The side of a labeling machine's cabinet needs a permanent wall. It closes a rectangular opening in a frame of 40 mm square steel tube, 770 mm long and 510 mm high.

Positions count from the opening's lower front corner:

- Cables and an air hose leave through a rubber grommet for a 34 mm hole, centred 227 mm back and 472 mm up.
- The control gear stands in the first 300 mm behind the front and needs some exchange of air there. Fingers must not get in.
- The outside should lie flush with the tubes.
- The lower rail and both posts are already welded when the wall goes in. The upper rail is laid on top of it afterwards.
- The wall should stiffen the frame and not drum.

Yearly need: 100. Indoor use, painted to match the frame.

A flat sheet would drum and offer the frame only its edge, so this is a shallow pan: 1.5 mm DC01, laser-cut, with an 18 mm lip folded back along each side. The lips stiffen the sheet's edges, and the upper and lower ones lie against the rails, where they can be stitch-welded with the face flush. Each lip stops 3 mm short of the corners so that neighbouring folds don't collide.

The middle is still a flat field of about 760 × 504 mm, which rings from about 20 Hz with its edges taken as hinged, so the bare sheet can still drum. A self-adhesive damping mat of butyl rubber under aluminium foil, 400 × 300 × 2 mm, therefore goes on the inside, centred 530 mm back and 255 mm up. There it lies behind the 300 mm line, clear of slots and grommet, and covers the middle of the field and 31% of its area, a usual share for deadening sheet metal. It is stuck on after painting, from above, while the cabinet's top is still open.

The length is 766 mm, which leaves 2 mm at each post for putting it in. The height is 509.6 mm, only 0.2 mm less at top and bottom, because the upper rail comes down onto the standing panel and no entry play is needed.

Air passes through 25 slots of 9 × 3 mm, in a pattern turned by 45° and centred 168 mm back and 175 mm up, in front of the 300 mm line. A 3 mm slot keeps fingers out. The 34 mm grommet hole is cut in the same laser run.

The model, in FreeCAD:

```python
"""Right panel.

The origin is the middle of the outer face; x runs back, z up, and the outside faces -y.
VENT_Y, VENT_Z, SIDE_HOLE_Y and SIDE_HOLE_Z count from the cabinet's front and the ground,
40 in front of the opening's lower front corner and 128 below it.
A damping mat, 400 x 300 x 2, is stuck to the inside after painting, with its middle at x = 145, z = 0.
"""

import FreeCAD as App
import Part
from FreeCAD import Vector

FRONT = Vector(0, -1, 0)
CAB_D = 850
CAB_H = 590
CAB_Z = 88
TUBE = 40
CAB_MID = CAB_Z + CAB_H / 2
OPEN_D = CAB_D - 2 * TUBE
OPEN_H = CAB_H - 2 * TUBE
SHEET = 1.5
PANEL_LIP = 18
PANEL_GAP = 2
WELD_GAP = 0.2
PANEL_H = OPEN_H - 2 * WELD_GAP  # the top rails are laid on the standing panels and tacked last, so that the height needs no play
VENT_Y, VENT_Z, VENT_ROWS, VENT_ROW_PITCH, VENT_SLOTS, VENT_PITCH, VENT_ANGLE = 208, 303, 5, 25, 5, 28, 45
VENT_ROWS, VENT_ROW_PITCH = 5, 25
SIDE_HOLE_Y, SIDE_HOLE_Z, SIDE_HOLE_D = 267, 600, 34


def block(span, run, inset):
    """The room within a folded sheet, inset from its outside, with its two bends rounded."""
    box = Part.makeBox(span - 2 * inset, PANEL_LIP - inset, run, Vector(-span / 2 + inset, inset, -run / 2))
    bends = [e for e in box.Edges if abs(e.CenterOfMass.y - inset) < 1e-6 and abs(e.CenterOfMass.z) < 1e-6]
    return box.makeFillet(2 * SHEET - inset, bends)


def folded(span, run):
    """A sheet along z with two lips, bent to an inside radius of one thickness."""
    return block(span, run, 0).cut(block(span, run, SHEET))


def pan(width, height):
    """A sheet that faces -y, with a lip folded back along each edge."""
    sides = folded(width, height - 4 * SHEET)
    ends = folded(height, width - 4 * SHEET).rotated(Vector(0, 0, 0), Vector(0, 1, 0), 90)
    return sides.fuse(ends).removeSplitter()


def vents():
    length, width = 9, 3
    r = width / 2
    c = length / 2 - r
    slot = Part.Wire([
        Part.LineSegment(Vector(-c, 0, -r), Vector(c, 0, -r)).toShape(),
        Part.Arc(Vector(c, 0, -r), Vector(c + r, 0, 0), Vector(c, 0, r)).toShape(),
        Part.LineSegment(Vector(c, 0, r), Vector(-c, 0, r)).toShape(),
        Part.Arc(Vector(-c, 0, r), Vector(-c - r, 0, 0), Vector(-c, 0, -r)).toShape(),
    ])
    slot = Part.Face(slot).extrude(Vector(0, SHEET, 0))
    slots = Part.makeCompound([
        slot.translated(Vector((i - (VENT_SLOTS - 1) / 2) * VENT_PITCH, 0, (j - (VENT_ROWS - 1) / 2) * VENT_ROW_PITCH))
        for i in range(VENT_SLOTS)
        for j in range(VENT_ROWS)
    ])
    slots.Placement = App.Placement(
        Vector(VENT_Y - CAB_D / 2, 0, VENT_Z - CAB_MID), App.Rotation(FRONT, -VENT_ANGLE)
    )
    return slots


panel = pan(OPEN_D - 2 * PANEL_GAP, PANEL_H)
panel = panel.cut(vents())
panel = panel.cut(
    Part.makeCylinder(SIDE_HOLE_D / 2, SHEET, Vector(SIDE_HOLE_Y - CAB_D / 2, 0, SIDE_HOLE_Z - CAB_MID), -FRONT)
)

result = panel
Part.show(result)
```
